- Fixed stop for the upright slide of a dispensing head, working at both ends of its 50 mm travel.
- Datum: on the front face of the head's back plate, midway between two 3.4 mm holes that are 6 mm apart sideways. x right, z up. The plate is 8 mm thick and can be reached from behind.
- The slide has two stop edges. With the slide up, one is 14 mm below the datum and the other 64 mm above it.
- Two buffers, 8 mm across and 8 mm high, on M3 studs 3.5 mm long, stand on one upright axis at x 3.5, 20.5 mm in front of the plate. Each is to be met 2 mm past the end of travel.
- An impact brings 0.3 J and squeezes a buffer by about 2 mm.
- Room: cover wall at x -7.8, running belt at x 8.3. The tool bar moves with the slide and passes 26 mm in front of the plate.
- Indoors, 250 a year.

One block between the slide's two edges can serve both ends of travel. The edges are 78 mm apart. Take off 50 mm of travel, two overruns of 2 mm and two buffers of 8 mm, and 8 mm is left for the block's height. One M3 thread right through it takes both studs, which use 7 mm of the 8.

The block is 12 mm wide, so it passes between wall and belt with about 2 mm on each side, and 25 mm deep, to reach past the buffers' axis and stay 1 mm behind the tool bar. It is milled from 6061-T6 plate.

An impact averages 0.3 J / 2 mm = 150 N; I allow 300 N. At the root that bends a 12 x 8 mm section: 300 x 20.5 / 128 = 48 MPa, low for this alloy.

Two M3 threads, 9.5 mm deep in the rear face, take screws from behind the plate, so no heads stand in the slide's path.

The model, in FreeCAD:

```python
"""Z stop. Origin: on the back plate's front face, 4 below the datum, at the block's underside; y runs to the rear.
STOP_X and Z_BUFFER count from the head's middle and the back plate's rear face."""

import FreeCAD as App
import Part
from FreeCAD import Vector

PITCH = {3: 0.5, 4: 0.7, 5: 0.8}
BACK_T = 8
STOP_X, STOP_W, STOP_D, STOP_H, STOP_SCREWS, Z_BUFFER = -31, 12, 25, 8, 6, (-27.5, -28.5)
UP = Vector(0, 0, 1)
BACK = Vector(0, 1, 0)


def pair(spacing, middle=0):
    return (middle - spacing / 2, middle + spacing / 2)


def block(xs, ys, zs):
    return Part.makeBox(xs[1] - xs[0], ys[1] - ys[0], zs[1] - zs[0], Vector(xs[0], ys[0], zs[0]))


def holes(shape, d, depth, points, axis=UP):
    """Holes that start at points, on a face that looks along axis."""
    for p in points:
        shape = shape.cut(Part.makeCylinder(d / 2, depth, Vector(*p), -axis))
    return shape


def tapped(shape, size, depth, points, axis=UP):
    """Blind threads, drilled three pitches deeper."""
    shape = holes(shape, size, depth, points, axis)
    return holes(shape, size - PITCH[size], depth + 3 * PITCH[size], points, axis)


def tapped_through(shape, size, wall, points, axis=UP):
    return holes(shape, size, wall, points, axis)


stop = block(pair(STOP_W), (-STOP_D, 0), (0, STOP_H))
stop = tapped_through(stop, 3, STOP_H, [(Z_BUFFER[0] - STOP_X, Z_BUFFER[1] + BACK_T, STOP_H)])
stop = tapped(stop, 3, 9.5, [(x, 0, STOP_H / 2) for x in pair(STOP_SCREWS)], BACK)

result = stop
Part.show(result)
```
